Behind the wearer's pelvis, a walking robot has a hard metal plate with flush screw heads. A soft layer is needed between it and a 4 mm fabric facing.

Heights are from the plate's lower edge, widths from its centre line:
- The plate is 140 mm wide to each side between heights 21 and 49 mm.
- Another pad begins at height 103 mm.
- Strap webbing, 24 mm wide, comes down 158 mm out on each side and ends at height 83 mm. It must stay free.
- A cushion of 206 × 76 mm sits on the facing, centred at height 59 mm, and may be pressed with 400 N.
- Layer and facing together: 12 mm at most.
- The wearer's hips must not meet the plate's side edges between heights 21 and 49 mm.
- 100 a year. The layer comes off for cleaning.

A flat piece of 6 mm foam makes a 10 mm pad with the facing, which leaves 2 mm of the 12 mm allowed for the fastening. Spread under the cushion, 400 N is about 26 kPa, so this layer only has to even out the plate; the cushion does the softening.

The outline does the rest. Low down it is about 321 mm wide, so it reaches at least 13 mm past the plate on each side there and the hips meet foam before metal. Above that it tapers to 260 mm. At the webbing's lower end the edge is about 138 mm from the centre, 8 mm clear of the strap. The top stops at 101 mm, 2 mm under the next pad.

Corners are rounded so that they do not lift or tear when the layer is pulled off. It has no holes, because the screw heads beneath are flush. It is cut from sheet, without a mould.

Hook-and-loop holds the layer, because foam glued to the plate would tear when pulled off for cleaning. Loop fabric is glued over the layer's whole back, so that the pull spreads over the foam. Closed, hooks and loops may be 2 mm thick at most, which with the 10 mm pad makes the 12 mm allowed; thin moulded hook tape and a knitted loop fabric suit. The model is the foam alone, and stands 2 mm off the plate to leave them room.

This asks two things of the neighbours' designers. The plate gets two stuck-on hook strips, 20 mm high and centred: one 180 mm long between heights 8 and 28 mm, one 240 mm long between 60 and 80 mm. Both lie clear of the screw heads. The facing and its cushion keep their shape, but sit 2 mm nearer the wearer.

The part in FreeCAD (millimetres):

```python
"""Pelvic foam. The plate's lower edge is at Z = 913 and its face at Y = 135; the wearer is on the -Y side."""

import math
import FreeCAD as App
import Part
from FreeCAD import Vector

PLATE_Y = 135
PAD_T = 10
MESH_T = 4
FOAM_T = 6
FASTENING_T = 2  # room for the closed hook-and-loop between plate and foam
PAD_Y = PLATE_Y - FASTENING_T - PAD_T


def corner_edges(corners):
    points, runs = [Vector(x, 0, z) for x, z, radius in corners], []
    for k, (corner, here) in enumerate(zip(corners, points)):
        radius = corner[2]
        back = (points[k - 1] - here).normalize()
        on = (points[(k + 1) % len(points)] - here).normalize()
        half = back.getAngle(on) / 2
        reach = radius / math.tan(half)
        middle = (back + on).normalize() * (radius * (1 / math.sin(half) - 1))
        runs.append([here + back * reach, here + middle, here + on * reach])
    edges = []
    for run, following in zip(runs, runs[1:] + runs[:1]):
        edges.append(Part.Arc(*run).toShape())
        edges.append(Part.LineSegment(run[-1], following[0]).toShape())
    return edges


def outline(*corners):
    """A closed face in the XZ plane through corners (x, z, radius)."""
    return Part.Face(Part.Wire(corner_edges(corners)))


def symmetric(*corners):
    return outline(*corners, *[(-x, z, radius) for x, z, radius in reversed(corners)])


PELVIC_PAD = [(90, 920, 100), (168, 930, 16), (130, 1014, 8)]

profile = symmetric(*PELVIC_PAD).translated(Vector(0, PAD_Y + MESH_T, 0))
result = profile.extrude(Vector(0, FOAM_T, 0))
Part.show(result)
```
